This is the rear half of a robot's torso cover, 30 a year, which meets the chest half on the plane through the shoulders, which leans 42° forward with the torso; heights here are along that plane. There the chest is about 318 mm wide at the shoulder line and 206 mm at its lower edge, 180 mm below, and has screw bosses for 2.9 mm tapping screws 72 mm out and 52 mm down, and 80 mm out and 146 mm down. Round housings of 75 mm pass out through the seam at the shoulders, a separate upper shell closes the top from 16 mm above the shoulder line in the middle, and two frame plates with M4 threads stand 43 mm to each side, 52 mm behind the seam and 70 mm down. These plates are 10 mm thick and run out through the torso's lower end, where they reach 7 mm behind the seam. Five leads and hoses enter from behind, spread over 124 mm at about 143 mm down, and move as the waist turns; the joints inside give off heat.

At 30 a year a mould isn't worth its price, and deep screw wells in a curved shell would make it a complicated one. So the shell is printed in PA12 powder with 3 mm walls, then sanded and painted.

All its screws are driven from behind. Posts 12 mm thick run from the back wall to the seam and to the frame plates, hollowed so that a screwdriver reaches in. Each ends in a 4 mm floor under the screw's head. Four screws join the chest and two hold the shell to the frame.

Half sleeves at the shoulders surround the 75 mm housings with 0.6 mm of play. The print can be 0.3 mm out, and the paint on sleeve and housing takes up to 0.1 mm each, 0.5 mm in all, so with 0.2 mm the sleeves could bind. Their wall is 3.9 mm. The seam to the upper shell is 0.8 mm, sideways at its outer ends too, and up to 1.05 mm on its slopes. Both shells are printed and painted, which can take 0.3 + 0.3 + 0.1 + 0.1 = 0.8 mm, so with 0.3 mm their edges could jam. The chest's designer is asked for the same play and the same seam in that half.

The leads enter through a window 134 × 50 mm, which leaves 5 mm beside the outermost on each side. The turning waist draws them sideways against the window's edge, and one is a hose that carries welding current. A square edge could chafe them through, and the 3 mm wall has room for barely 1.4 mm of rounding. So a rim 6 mm wide and 6 mm thick runs round the window, with its edges rounded by 2.5 mm, inside and out. Slits of 28 × 5 mm across the two upper screw wells let warm air out.

The part in CadQuery (millimetres):

```python
"""Back shell."""

import math
import cadquery as cq

CLEARANCE = {2: 2.4, 2.5: 2.9, 3: 3.4, 4: 4.5, 5: 5.5, 6: 6.6, 8: 9, 10: 11, 12: 13.5}  # ISO 273 medium
TAPPING_CLEAR = 3.4
SEAM = 0.8  # to the upper shell; print and paint of both can take it up
SHOULDER_SKIN = 75  # housing, outside
CHEEK_X = 38
CHEEK_T = 10
CHEEK_R = 52
CHEEK_KNEE = -110
TORSO = ((-180, 103, 74, -70, 44, 20, 20), (-130, 123, 80, -76, 64, 26, 24), (-80, 144, 86, -79, 78, 34, 30), (-40, 156, 92, -81, 84, 40, 42), (0, 159, 96, -81, 84, 42, 52), (30, 157, 94, -77, 79, 38, 52), (55, 142, 84, -67, 70, 31, 44), (76, 112, 64, -54, 60, 24, 32), (92, 72, 40, -37, 48, 17, 20), (100, 30, 16, -12, 26, 7, 8))
SHELL = 3
SLEEVE_D, SLEEVE = 84, (136, 161)
SLEEVE_PLAY = 0.6  # all round the housing, for print and paint
YOKE = ((72, 16), (124, 38), (146, 47))  # its edge: from the middle, above the shoulders
HATCH = (134, -168, -118)  # opening in the back: width, from, to
HATCH_RIM = (6, 2.5, -72.7, 6.2)  # round that opening: width and thickness, its edges' radius, and its middle and lean, which follow the back wall
VENT = (28, 5)  # a slit across each of the upper screws
SHELL_SCREWS = ((72, -52), (80, -146))
SHELL_ANCHOR = -70
SHELL_POST = 12


def even(rows, count):
    """Rows at even steps, on curves that pass through the given ones and never overshoot them."""
    steps = [math.hypot(b[0] - a[0], max(abs(v - u) for u, v in zip(a[1:4], b[1:4])) / 2) for a, b in zip(rows, rows[1:])]
    rates = [[(v - u) / h for u, v in zip(a, b)] for a, b, h in zip(rows, rows[1:], steps)]
    slopes = [rates[0], *([2 * p * q / (p + q) if p * q > 0 else 0 for p, q in zip(a, b)] for a, b in zip(rates, rates[1:])), rates[-1]]
    out = []
    for i in range(count):
        s, k = i * sum(steps) / (count - 1), 0
        while k < len(steps) - 1 and s > steps[k]:
            s, k = s - steps[k], k + 1
        t, h = s / steps[k], steps[k]
        out.append([(1 + 2 * t) * (1 - t) ** 2 * a + t * (1 - t) ** 2 * h * p + t * t * (3 - 2 * t) * b + t * t * (t - 1) * h * q for a, b, p, q in zip(rows[k], rows[k + 1], slopes[k], slopes[k + 1])])
    return out


CHEEK_MID = CHEEK_X + CHEEK_T / 2
SIDES = (1, -1)
SCREWS = [(s * x, z) for x, z in SHELL_SCREWS for s in SIDES]
ANCHORS = [(s * CHEEK_MID, SHELL_ANCHOR) for s in SIDES]


def torso_skin(wall=0):
    rows = list(TORSO)
    if wall:
        rows = [(z - wall * (z > 0) * min(z / 60, 1), half - wall * 1.1, flat - wall / 2, back + wall, chest - wall * 1.1, flank - wall / 3, max(r - wall, 4)) for z, half, flat, back, chest, flank, r in rows]
        rows[0] = (rows[0][0] + wall, *rows[0][1:])
    wires = []
    for z, half, flat, back, chest, flank, r in even(rows, 16):
        mid = (back + chest) / 2
        right = [(flat, back), (half, mid - flank), (half, mid + flank), (flat, chest)]
        corners = right + [(-x, y) for x, y in right[::-1]]
        face = cq.Face.makeFromWires(cq.Wire.makePolygon([cq.Vector(x, y, z) for x, y in corners], close=True))
        wires.append(face.fillet2D(r, face.Vertices()).outerWire())
    return cq.Workplane(obj=cq.Solid.makeLoft(wires))


def yoke_zone(grown=0):
    edge = [(x + grown, z - grown) for x, z in YOKE]
    right = [*edge, (edge[2][0], 150)]
    corners = [(-x, z) for x, z in right[::-1]] + right
    knees = cq.selectors.BoxSelector((-130, 0, -1), (130, 40, 1))
    profile = cq.Sketch().polygon([*corners, corners[0]]).vertices(knees).fillet(60)
    return cq.Workplane("XZ", origin=(0, 150, 0)).placeSketch(profile).extrude(300)


def rods(points, diameter, start, length):
    """Cylinders at points (x, z), from y = start towards the back."""
    return cq.Workplane("XZ", origin=(0, start, 0)).pushPoints(points).circle(diameter / 2).extrude(length)


def torso_shell():
    """The closed shell with its posts and sleeves; back, chest and yoke are cut from it."""
    cavity = (
        torso_skin(SHELL)
        .cut(rods(SCREWS, SHELL_POST, 120, 240))
        .cut(rods(ANCHORS, SHELL_POST, -CHEEK_R, 60))
    )
    depth = SLEEVE[1] - SLEEVE[0]
    sleeve = cq.Workplane("YZ", origin=(SLEEVE[0], 0, 0)).circle(SLEEVE_D / 2).extrude(depth)
    housing = cq.Workplane("YZ", origin=(SLEEVE[0] - 1, 0, 0)).circle(SHOULDER_SKIN / 2 + SLEEVE_PLAY).extrude(2 * depth + 2)
    return (
        torso_skin()
        .cut(cavity)
        .union(sleeve)
        .union(sleeve.mirror("YZ"))
        .cut(housing)
        .cut(housing.mirror("YZ"))
        .cut(cq.Workplane().box(2 * (CHEEK_X + CHEEK_T) + 1.2, 140, 104).translate((0, 50, CHEEK_KNEE - 56)))
    )


def hatch_rim():
    """A rim round the opening in the back, with round edges for the leads to lie against."""
    (width, low, high), (wide, edge, y, lean) = HATCH, HATCH_RIM
    opening = cq.Workplane().box(width, high - low, wide).edges("|Z").fillet(3)
    return (
        cq.Workplane()
        .box(width + 2 * wide, high - low + 2 * wide, wide)
        .edges("|Z")
        .fillet(3 + wide)
        .cut(opening)
        .faces("|Z")
        .edges()
        .fillet(edge)
        .rotate((0, 0, 0), (1, 0, 0), 90 + lean)
        .translate((0, y, (low + high) / 2))
    )


# The wall is cut back to the middle of the rim, so that its own edge lies inside it.
width, low, high = HATCH[0] + HATCH_RIM[0], HATCH[1] - HATCH_RIM[0] / 2, HATCH[2] + HATCH_RIM[0] / 2
back_half = cq.Workplane().box(400, 200, 600).translate((0, -100, 0))
window = cq.Workplane().box(width, 40, high - low).edges("|Y").fillet(3).translate((0, -80, (low + high) / 2))
vents = (
    cq.Workplane("XZ", origin=(0, -72, 0))
    .pushPoints([(s * SHELL_SCREWS[0][0], SHELL_SCREWS[0][1]) for s in SIDES])
    .slot2D(*VENT)
    .extrude(20)
)

result = (
    torso_shell()
    .intersect(back_half)
    .cut(yoke_zone(SEAM))
    .cut(window)
    .union(hatch_rim())
    .cut(rods(SCREWS, 7.5, -4, 96))
    .cut(vents)
    .cut(rods(SCREWS, TAPPING_CLEAR, 0, 4))
    .cut(rods(ANCHORS, 8, -CHEEK_R - 4, 96 - CHEEK_R))
    .cut(rods(ANCHORS, CLEARANCE[4], -CHEEK_R, 4))
)
```
